The air muscle that bends the elbow has to hand its pull over to the forearm sleeve. You design the link between the two.

Distances run down the forearm from the elbow axis. The sleeve begins at 52 mm. Its outer radius is 43.1 mm there and 38.3 mm at 112 mm. The muscle ends in a cloth tab about 53 mm wide, which reaches to about 67 mm with the arm nearly straight. The link sits on the front of the arm, with its middle 10 degrees toward the outside. The tab comes straight down the front, so its middle lies about 9 mm further in.

The pull reaches 290 N. With a straight arm it runs along the sleeve; with the elbow bent, it lifts square off it. The sleeve's cloth is soft, 2 mm thick, and must not be torn at one spot. Fifty a year are needed.

The lifting pull decides the joint. Hook tape is strong along its face but peels when it is pulled square off, so this is plain 1 mm webbing, box-stitched and bar-tacked to the sleeve.

It starts at the sleeve's upper edge and runs 60 mm down. The muscle's tab covers the first 15 mm, which leaves 45 mm for the seams into the soft cloth. Two side seams and one across the bottom come to about 130 mm, so 290 N along the sleeve makes a little over 2 N per millimetre of seam.

The lifting pull isn't shared like that. It peels the strap from the top, so the uppermost stitches take nearly all of it. The box therefore needs a row across the strap just below the tab, 42 mm long, with a bar tack at each end. That row bears about 7 N per millimetre on average. But the tab pulls about 9 mm inward of the row's middle, so the inner end bears about 16 N per millimetre and the outer end next to nothing. Whether the soft cloth holds this is still open: before the straps are made, a sewn sample must be pulled square off the sleeve, 9 mm inward of the strap's middle, to twice the 290 N.

It spans 58 degrees, which is 44 mm wide at the top and 39 mm at the bottom. The blank is cut to the forearm's taper, so that it lies flat and no edge lifts first.

CAD program (CadQuery, mm):

```python
"""Flexor strap. z = 0 is the sleeve's upper edge, 52 mm below the elbow axis; +z points toward the elbow."""

import cadquery as cq

FOREARM_R = 41.5
FOREARM_CONE_AT = 50
FOREARM_TAPER = 0.08
WEB_T = 1
SLEEVE_T = 2
SLEEVE_TOP = 52
CUFF_SQUEEZE = 0.2
SLEEVED = SLEEVE_T - CUFF_SQUEEZE


def forearm_r(down):
    return FOREARM_R - FOREARM_TAPER * (down - FOREARM_CONE_AT)


def on_sleeve(top, height, lift, thickness, arc):
    return forearm_r(top) + lift, forearm_r(top + height) + lift, height, thickness, arc


FLEXOR_STRAP = on_sleeve(SLEEVE_TOP, 60, SLEEVED, WEB_T, 58)  # box-stitched and bar-tacked to the sleeve, since at a bent elbow it is pulled square off it


def wrap(top_r, bottom_r, height, thickness, arc):
    """Cloth round a limb, downward from z = 0, with its middle at +x."""
    return (
        cq.Workplane("XZ")
        .polyline([(bottom_r, -height), (bottom_r + thickness, -height), (top_r + thickness, 0), (top_r, 0)])
        .close()
        .revolve(arc, (0, 0, 0), (0, 1, 0))
        .rotate((0, 0, 0), (0, 0, 1), -arc / 2)
    )


result = wrap(*FLEXOR_STRAP)
```
